On the back of a robot, two of these parts meet the sprung pins of a charging dock, one pin 40 mm above the other. The robot may park 20 mm off to either side and a few millimetres high or low. Each part carries 5 A at up to 29.4 V. It lies in a recess of a moulded cover, 60.6 x 14.6 mm with 3 mm corners, and 1 mm deep in the 3 mm wall. The recess has two 4.5 mm holes for it, 15 mm to each side of the centreline; the cable is connected inside the cover at one of them. It gets rubbed at every docking, in dry rooms, for years. The yearly need is 4,000.

Parking error sets the shape: a strip 60 mm long gives the pin 30 mm each way for a 20 mm error. A height of 14 mm covers the small vertical error and still leaves 26 mm between the two strips, so one pin can't bridge them.

Brass conducts well and cuts cleanly. The strip is laser cut from 2 mm sheet, tumbled, and nickel plated so that the rubbed face doesn't tarnish. Its section, 20 mm² beside a stud, is far more than 5 A needs; the thickness is there to hold studs.

Two 4 mm holes, drilled 30 mm apart, take pressed-in M4 studs. These pass through the cover, hold the strip, and bring the current to the cable inside. The corners are rounded to 3 mm, so nothing sharp faces outward.

CAD program (build123d, mm):

```python
"""Charge contact."""

from build123d import *

CONTACT_SIZE = (60, 14)
CONTACT_STUDS = [(-15, 0), (15, 0)]
CUT = Mode.SUBTRACT
UP = (Align.CENTER, Align.CENTER, Align.MIN)


def rod(d, z0, z1, at=((0, 0),), mode=Mode.ADD):
    with Locations(*[(x, y, z0) for x, y in at]):
        Cylinder(d / 2, z1 - z0, align=UP, mode=mode)


def bore(d, z0, z1, at=((0, 0),)):
    rod(d, z0, z1, at, CUT)


def tablet(width, length, radius, z0, z1, at=((0, 0),), mode=Mode.ADD, taper=0):
    with BuildSketch(Plane.XY.offset(z0)) as plan:
        with Locations(*at):
            RectangleRounded(width, length, radius)
    extrude(plan.sketch, z1 - z0, taper=taper, mode=mode)


with BuildPart() as contact:
    tablet(*CONTACT_SIZE, 3, 0, 2)
    bore(4, 0, 2, CONTACT_STUDS)

result = contact.part
```
